- Closes the service opening behind a bench machine's electrics and lets in cooling air for a 92 mm fan in the left wall.
- Datum: X from the cabinet's left side, as seen from the front; Z from the cabinet's bottom edge.
- Opening: X 20 to 340, from the bottom up to the deck's underside at Z 258.5.
- M4 threads at X 11 and 351, Z 20, 120 and 220. They sit in two separately bent wall returns, so their spacing varies by up to a millimetre.
- A deck lip hangs down to Z 235 over X 4 to 360, 2 mm outside the wall's face. The cover's top must end up behind it.
- A regulator bracket begins at X 382.
- Under the cabinet lies a 15 mm base, its rear edge flush with the wall's face. The bench is at Z -30.
- Spilled reagent runs down the outside. Mains parts are inside.
- 60 a year; removed for service with one key.

A flat plate with one strip welded on is enough, because the walls and the deck's lip already give the depth. Both are laser-cut from 1.5 mm 304, which leaves 0.5 between the plate and the lip.

The plate measures 356 × 246, from X 4 to 360 and Z 2 to 248. That laps the left return by 16 and the right by 20, and puts 13 of its top edge behind the lip. Held 15 low, its top is at Z 233 and passes under the lip; then it slides up. A taller cover would need a longer slide.

The six screw holes are slots, 6.5 × 4.5, lying along X. An M4 screw can shift 1.25 either way, which takes up the spacing of the bent returns.

Air enters through 24 slots of 50 × 4, about 47 cm² in all. At 4 mm wide they keep fingers out. They lie between Z 33 and 107, well below the lip. The lip alone doesn't shelter them: a drop on its edge bridges the 0.5 to the cover, runs down and, with bare slots, can get in to the mains parts. So a drip hood stands over them, a strip of 190 × 19.7 from X 135 to 325, which is 10 past the slots at each end. It is welded along its whole upper edge at Z 120 and leans out and down at 45°, until it stands 15 off the cover. From there the drops fall clear of the slots.

The plate is clamped flat for the weld and straightened after it, because its top edge has only 0.5 to the lip. The weld is brushed and passivated, since reagent runs over it.

The part in CadQuery (millimetres):

```python
"""Rear cover, seen from the front. x is the brief's X; y is the height above the bench, which is the brief's Z + 30."""

import cadquery as cq

CLEAR = {3: 3.4, 4: 4.5, 5: 5.5, 6: 6.6}  # ISO 273 medium clearance holes
BASE_T = 15
FOOT_H = 15
BASE_Z = FOOT_H + BASE_T
CABINET_H = 260
SHEET = 1.5
DECK_Z = BASE_Z + CABINET_H
COVER_X, COVER_Z, COVER_R, COVER_SLOT = (4, 360), (BASE_Z + 2, DECK_Z - 12), 4, 6.5
COVER_SCREWS = [(x, z) for x in (11, 351) for z in (50, 150, 250)]
VENT_L, VENT_W, VENT_PITCH, VENTS, VENT_AT = 50, 4, (60, 10), (3, 8), (230, 100)  # air inlet in the cover
HOOD_X, HOOD_TOP, HOOD_OUT = (135, 325), 150, 15  # drip hood over the air inlet, welded all along its upper edge


def hood_section():
    """Section of the 45 degree hood, drawn in the part's y and z. It stands on the outer face, z = 0; the weld fills the corner above it."""
    low, edge = HOOD_TOP - HOOD_OUT, SHEET / 2 ** 0.5
    return (
        cq.Workplane("YZ", origin=(HOOD_X[0], 0, 0))
        .polyline([(HOOD_TOP, 0), (HOOD_TOP - 2 * edge, 0), (low - edge, edge - HOOD_OUT), (low, -HOOD_OUT)])
        .close()
    )


cover = (
    cq.Workplane("XY", origin=(sum(COVER_X) / 2, sum(COVER_Z) / 2, 0))
    .box(COVER_X[1] - COVER_X[0], COVER_Z[1] - COVER_Z[0], SHEET, centered=(True, True, False))
    .edges("|Z")
    .fillet(COVER_R)
    .faces(">Z")
    .workplane(origin=(0, 0, 0))
    .pushPoints(COVER_SCREWS)
    .slot2D(COVER_SLOT, CLEAR[4])
    .cutThruAll()
    .faces(">Z")
    .workplane(origin=(*VENT_AT, 0))
    .rarray(*VENT_PITCH, *VENTS)
    .slot2D(VENT_L, VENT_W)
    .cutThruAll()
)
hood = hood_section().extrude(HOOD_X[1] - HOOD_X[0])

result = cover.union(hood)
```
